Induced current in the rotor's conductors drives this 5.5 kW, two-pole motor. Origin: axis, at the rotor core's middle; mm.
- Rotor core: 140 long, ground to 94.1 across after the conductors are in. It has 20 closed slots from radius 32.1 to 46.1, 3.2 wide at radius 33.5 and 6 at radius 43, round at both ends, with a right-hand twist of 15° over the length.
- Shaft: a 42 collar meets the core's front face.
- Winding heads: bore 106, from ±76 outwards. Inside that bore, other still parts begin at ±105.
- All conductors joined at both ends.
- At least 2,850 rpm at full load, in either direction.
- The enclosed air must be stirred, and both ends need places for balancing weights.
- The die-casting furnaces hold one light alloy; another melt is a special order.
- 30,000 a year.

Bars and end rings are die-cast in one shot through the core's slots, so there are no joints to resist the current. The parts list says A380, the furnaces' own alloy, but the casting step orders 99.8% aluminium. In A380 the motor would run at an estimated 2,770 rpm and miss its 2,850. Before release, the parts list must be changed to 99.8% aluminium and the foundry must confirm the special melt.

With 20 bars and two poles, a ring carries 1/(2 sin 9°) = 3.2 times a bar's current. A bar has 62 mm² of section. The rings are 8 mm thick and have 192 mm², 3.1 times as much, so both are loaded about alike.

The rings reach radius 46.6, which is 0.45 mm inside the ground core and clear of the wheel. Their bore of 44 mm clears the collar by 1 mm.

Ten straight radial vanes on each ring, 16 mm high, stir the air equally in both directions and pass 9 mm inside the winding heads. Between them stand ten 5 mm posts for balancing weights.

The model, in CadQuery:

```python
"""Cage."""

import cadquery as cq

CORE_L = 140
BARS, SKEW, RING_T, RING_R, VANES = 20, 15, 8, (22, 46.6), 10


def rotor_bars():
    """Drop-shaped bars, skewed by one stator slot."""
    bar = (
        cq.Workplane("XY", origin=(0, 0, -CORE_L / 2))
        .moveTo(43, -3)
        .threePointArc((46.1, 0), (43, 3))
        .lineTo(33.5, 1.6)
        .threePointArc((32.1, 0), (33.5, -1.6))
        .close()
        .twistExtrude(CORE_L, SKEW)
    )
    return cq.Workplane("XY").newObject(
        [bar.val().rotate(cq.Vector(0, 0, 0), cq.Vector(0, 0, 1), k * 360 / BARS) for k in range(BARS)]
    )


def cage_rings():
    (inner, outer), face = RING_R, CORE_L / 2 + RING_T
    ring = (
        cq.Workplane("XZ")
        .polyline([(inner, CORE_L / 2), (outer, CORE_L / 2), (outer - 0.5, face), (inner + 0.5, face)])
        .close()
        .revolve(360, (0, 0), (0, 1))
        .faces(">Z")
        .edges()
        .fillet(1)
    )
    vane_outlines = cq.Sketch().parray(37, 0, 360, VANES).rect(14, 4).reset().vertices().fillet(1.5).reset()
    vanes = cq.Workplane("XY", origin=(0, 0, face)).placeSketch(vane_outlines).extrude(16, taper=2.5)
    # posts for balancing
    posts = (
        cq.Workplane("XY", origin=(0, 0, face))
        .polarArray(37, 180 / VANES, 360, VANES)
        .circle(2.5)
        .extrude(7, taper=3)
    )
    rings = ring.union(vanes).union(posts)
    return rings.union(rings.mirror("XY"))


result = cage_rings().union(rotor_bars())
```
